Mud and stones must be kept off a hydraulic motor that sticks out 83 mm from the inboard face of its mounting plate, on a crawler whose belt turns round the same axis at 175 mm radius. From that axis, the motor's bolts sit on a 220 mm circle in a seat of 254 mm diameter that is milled after this part is in place, and a frame plate stands 240 mm ahead, reaching 96 mm above the axis and 144 mm below it, where this part must end; a flat cover closes the inboard side. It bears no load beyond knocks, and 300 are needed a year.

The space is a ring between the 127 mm radius of the milled seat and the belt at 175 mm. I put the outside at 160 mm, which leaves 15 mm to the belt, and the inside at 155 mm, which leaves 28 mm round the cutter and room for a socket on the bolts.

One strip of 5 mm S235 does it, laser cut to 88.5 mm wide and rolled through about 201 degrees. The width puts its free edge 6 mm beyond the motor, so the cover stays flat.

Two straight legs run forward to the frame plate. The upper one slopes down by 17 degrees and the lower one up by 4, so that both arrive just inside the plate's edges and can be welded there. A single rolled strip has no seam at the rear, where the belt throws its dirt.

CAD program (build123d, mm):

```python
"""Shroud. A strip rolled round the motor."""

from math import cos, radians, sin, tan
from build123d import *

BEAM_REAR = 260
END_T = 20
POCKET_R, POCKET_SLOPES, POCKET_U = 160, (17, 4), -182
POCKET_FRONT = BEAM_REAR - END_T
DRIVE_PLATE_T, SHROUD_T = 20, 5
DRIVE_SEAT_T = 15
FRAME_FACE = -76
PLATE_FRONT = FRAME_FACE + (DRIVE_PLATE_T - DRIVE_SEAT_T) / 2


def polar(radius, angle):
    return radius * cos(radians(angle)), radius * sin(radians(angle))


def pocket_flanks(radius, front):
    """For the pocket's top and bottom: where the flank leaves the circle, and where it reaches x = front."""
    flanks = []
    for way, slope in zip((1, -1), POCKET_SLOPES):
        x, y = polar(radius, 90 - slope)
        flanks.append(((x, way * y), (front, way * (y - (front - x) * tan(radians(slope))))))
    return flanks


SHROUD_W = PLATE_FRONT - DRIVE_PLATE_T - POCKET_U


def shroud_legs():
    """Lengths of the shroud's straight legs, top and bottom, up to the end plate."""
    return [(end[0] - start[0]) / cos(radians(slope)) for (start, end), slope in zip(pocket_flanks(POCKET_R, POCKET_FRONT), POCKET_SLOPES)]


with BuildPart() as shroud:
    with BuildSketch():
        Circle(POCKET_R)
        Circle(POCKET_R - SHROUD_T, mode=Mode.SUBTRACT)
        Polygon((0, 0), polar(2 * POCKET_R, POCKET_SLOPES[1] - 90), (2 * POCKET_R, 0), polar(2 * POCKET_R, 90 - POCKET_SLOPES[0]), align=None, mode=Mode.SUBTRACT)
        for way, slope, leg in zip((1, -1), POCKET_SLOPES, shroud_legs()):
            with Locations(Rot(0, 0, -way * slope) * Pos(leg / 2, way * (POCKET_R - SHROUD_T / 2))):
                Rectangle(leg, SHROUD_T)
    extrude(amount=SHROUD_W / 2, both=True)

result = shroud.part
```
